This part is the foot of a 2000 A transformer bushing: it joins the winding's lead to a copper stem and takes the stem's 20 kN pull, in oil at 105 °C. Measured from its upper face on the stem's axis, the 42 mm stem is plain down to 2 mm above that face, then threaded M42 x 3 to its end 19 mm below it. A 2 mm gasket, 94 mm outside and 70.5 mm bore, lies on the upper face under a porcelain, which has a 56 mm square pocket with 8 mm corner radii, 8 mm deep and at 45° to the lead's bolt square. The porcelain must keep the part from turning while a nut is run down on the stem. The lead's flat lug comes from below with four M16 bolts on a 60 mm square, entering 16 to 19 mm; they must not touch the porcelain. We need 6,000 a year.

The lug needs a flat face that the stem's end can't reach, and its bolts need thread without coming through, so the plate is 20 mm thick. At 100 mm square it leaves 12 mm of metal outside the M16 holes.

A 54 mm square key, 8 mm high, rises through the gasket and enters the porcelain's pocket by 6 mm, with 2 mm of play across. At 45° to the bolt square, its corners point between the M16 holes.

The stem screws into the plate and is soft-soldered. In the key, a 42.2 mm socket guides the plain shank and draws the solder in.

Hot forging in brass CW617N forms plate and key together at this volume. The sides have 1.5° of draft and the corners a 6 mm radius; both faces and the key's straight sides are milled.

CAD program (build123d, mm):

```python
"""Block. The origin is on the stem's axis in the lower face, where the lug sits; the brief's upper face is at z = 20."""

from build123d import *

STEM_D = 42
EDGE = 0.5
DRAFT, STOCK, FORGED_R = 1.5, 1, 2.5
BLOCK_W, BLOCK_H, BLOCK_R = 100, 20, 6
LEAD_D = 16
LEAD_SQUARE = 60
LEAD_HOLES = [(x * LEAD_SQUARE / 2, y * LEAD_SQUARE / 2) for x, y in ((-1, -1), (1, -1), (1, 1), (-1, 1))]
KEY_W, KEY_R, KEY_H, KEY_TURN = 54, 8, 8, 45  # square key in the lower porcelain, its corners between the lead's holes
SOCKET_D = 42.2  # in the key: guides the plain shank and draws the solder in


def forged_plate(outline, thickness):
    """A plate drafted both ways from its parting at z = 0, with stock on both faces."""
    with BuildPart() as plate:
        extrude(outline, thickness / 2 + STOCK, taper=DRAFT)
        fillet(plate.faces().sort_by(Axis.Z)[-1].edges(), FORGED_R)
        mirror(about=Plane.XY)
    return plate.part


def block_plate():
    with BuildSketch() as outline:
        RectangleRounded(BLOCK_W, BLOCK_W, BLOCK_R)
    return Pos(0, 0, BLOCK_H / 2) * forged_plate(outline.sketch, BLOCK_H)


with BuildPart() as block:
    add(block_plate())
    split(bisect_by=Plane.XY)
    split(bisect_by=Plane.XY.offset(BLOCK_H), keep=Keep.BOTTOM)
    with BuildSketch(Plane.XY.offset(BLOCK_H)):
        RectangleRounded(KEY_W, KEY_W, KEY_R, rotation=KEY_TURN)
    extrude(amount=KEY_H)
    with Locations((0, 0, BLOCK_H + KEY_H)):
        CounterBoreHole(STEM_D / 2, SOCKET_D / 2, KEY_H)  # M42 x 3
        CounterSinkHole(STEM_D / 2, SOCKET_D / 2 + EDGE, counter_sink_angle=90)
    with Locations(*LEAD_HOLES):
        Hole(LEAD_D / 2)

result = block.part
```
